The pusher motor of a survey drone is bolted to the flat rear end of the fuselage through this adapter. All positions are from the motor's axis.

- Motor: 50 mm across; foot with four M4 threads on a 30 mm circle, at 0, 90, 180 and 270°.
- Fuselage end: four M3 inserts on a 60 mm circle, at 45, 135, 225 and 315°. It has clearance for the motor screws' heads. The M3 screws go in from behind, with the motor already on the adapter.
- Three motor leads pass through a slot in the motor's foot, 16.6 x 7.6 mm, its middle 17 mm out at 135° and its long side square to the radius. A silicone sleeve with a 0.5 mm wall lines the slot through adapter and foot, so that the leads do not chafe.
- The fuselage end has a 12 mm hole on the axis, which the adapter repeats. The motor's lower bearing and shaft close it, so cooling air from the fuselage reaches the windings only through the leads' slot.
- Thrust 74 N toward the fuselage; peak torque 3 N m.
- Outdoors, in rain. 100 a year.

Two bolt patterns in parallel planes need only a flat plate. I cut it from 3 mm 6061 on the laser, tumble it to take off the edges and anodise it against the weather.

A 50 mm disc backs the whole motor foot. Four arms 10 mm wide reach out to the 60 mm circle. There the M3 heads, 5.7 mm across, stand about 2 mm clear of the motor, so a driver gets past it from behind.

Thrust puts 74 / 4 = 18.5 N on each arm. Even if a strip 10 x 3 mm took it all over the 15 mm between the two bolt circles, that is 18.5 × 15 / 15 mm³ = 19 MPa. The arm at 135° has no such strip, as the leads' slot cuts it right across. There the load goes round by two necks 3.2 mm wide, between the slot's corners and the disc's edge, about 8 mm nearer the axis than the M3 screw. Each is twisted by 18.5 / 2 × 8 = 74 N mm, which makes 74 / (0.21 × 3.2 × 3²) = 12 MPa of shear. Torque adds 3 / (4 × 0.03) = 25 N of shear at each M3 screw. 6061-T6 yields at about 240 MPa, and in shear at about 140, so 3 mm is strong enough with plenty in hand.

The leads' slot repeats the one in the motor's foot. It leaves about 2 mm to the nearest M4 holes and 7.5 mm to the M3 hole in the arm behind it. The middle has the 12 mm hole, which airs only the bearing. The windings get what passes round the leads, through about 60 mm² of the slot, so their temperature must be measured in a full-power run before the first flight.

The model, in CadQuery:

```python
"""Cross mount."""

import cadquery as cq

CLEAR_M3 = 3.4
CLEAR_M4 = 4.5
PHASE_SLOT, PHASES_R = (16.6, 7.6), 17  # passes the pusher's leads one by one; their contacts snap into the plug afterwards
CROSS_R = 30
CROSS_T = 3
PUSH_D = 50
PUSH_CIRCLE = 30


def phase_slot():
    """The way of a motor's three leads, through its foot and what it stands on."""
    return (
        cq.Workplane("XY")
        .box(PHASE_SLOT[1], PHASE_SLOT[0], CROSS_T)
        .edges("|Z")
        .fillet(2)
        .translate((PHASES_R, 0, 0))
        .rotate((0, 0, 0), (0, 0, 1), 135)
    )


cross = cq.Workplane("XY").circle(PUSH_D / 2).extrude(CROSS_T / 2, both=True)
for angle in (45, 135):
    arm = cq.Workplane("XY").slot2D(2 * CROSS_R + 10, 10, angle).extrude(CROSS_T / 2, both=True)
    cross = cross.union(arm)

result = (
    cross.cut(phase_slot())
    .faces(">Z")
    .workplane(origin=(0, 0, 0))
    .hole(2 * 6)
    .faces(">Z")
    .workplane(origin=(0, 0, 0))
    .polarArray(CROSS_R, 45, 360, 4)
    .hole(CLEAR_M3)
    .faces(">Z")
    .workplane(origin=(0, 0, 0))
    .polarArray(PUSH_CIRCLE / 2, 0, 360, 4)
    .hole(CLEAR_M4)
)
```
